A gear wheel of about 0.3 kg has to be held up against a shoulder on the lower end of a vertical spindle. Its hub is 28 mm across with a 14 mm bore and a 5 mm wide keyway that reaches 9.3 mm from the axis; taking the hub's lower face as datum, the spindle ends 0.5 mm inside it and has an M5 thread 14 mm deep. The key carries the torque and spur teeth give no end thrust, so this part sees only the screw's clamping force and the wheel's weight; 2,000 are needed a year.

The plate has to bridge the bore and the keyway and still bear on the hub. At 22 mm across it reaches 11 mm from the axis, 1.7 mm past the middle of the keyway's floor, 1.4 mm past its corners, and inside the 28 mm hub.

An M5 countersunk screw centres the plate and leaves no head standing out below. Its 11.6 mm countersink is about 3 mm deep, so I make the plate 4 mm thick and keep nearly 1 mm of straight hole under it. Because the spindle ends short of the hub's face, the plate pulls on the hub alone.

It is turned from C45 bar and blackened. The side parted off is faced, since it clamps the hub.

CAD program (FreeCAD, mm):

```python
"""End plate, drawn upside down: z = 0 bears on the hub's lower face, and z points down to the countersunk side."""

import FreeCAD as App
import Part
from FreeCAD import Vector

CLEAR = {3: 3.4, 4: 4.5, 5: 5.5, 6: 6.6}
SINK = {3: 7.1, 4: 9.4, 5: 11.6}
END_PLATE_D, END_PLATE_T = 22, 4

plate = Part.makeCylinder(END_PLATE_D / 2, END_PLATE_T)
rim = [e for e in plate.Edges if abs(e.CenterOfMass.z - END_PLATE_T) < 1e-3]
plate = plate.makeChamfer(0.5, rim)

# 90 degree countersink: as deep as the radius shrinks
sink_depth = (SINK[5] - CLEAR[5]) / 2
hole = Part.makeCylinder(CLEAR[5] / 2, END_PLATE_T + 2, Vector(0, 0, -1))
sink = Part.makeCone(CLEAR[5] / 2, SINK[5] / 2, sink_depth, Vector(0, 0, END_PLATE_T - sink_depth))
plate = plate.cut(hole).cut(sink)

result = plate
Part.show(result)
```
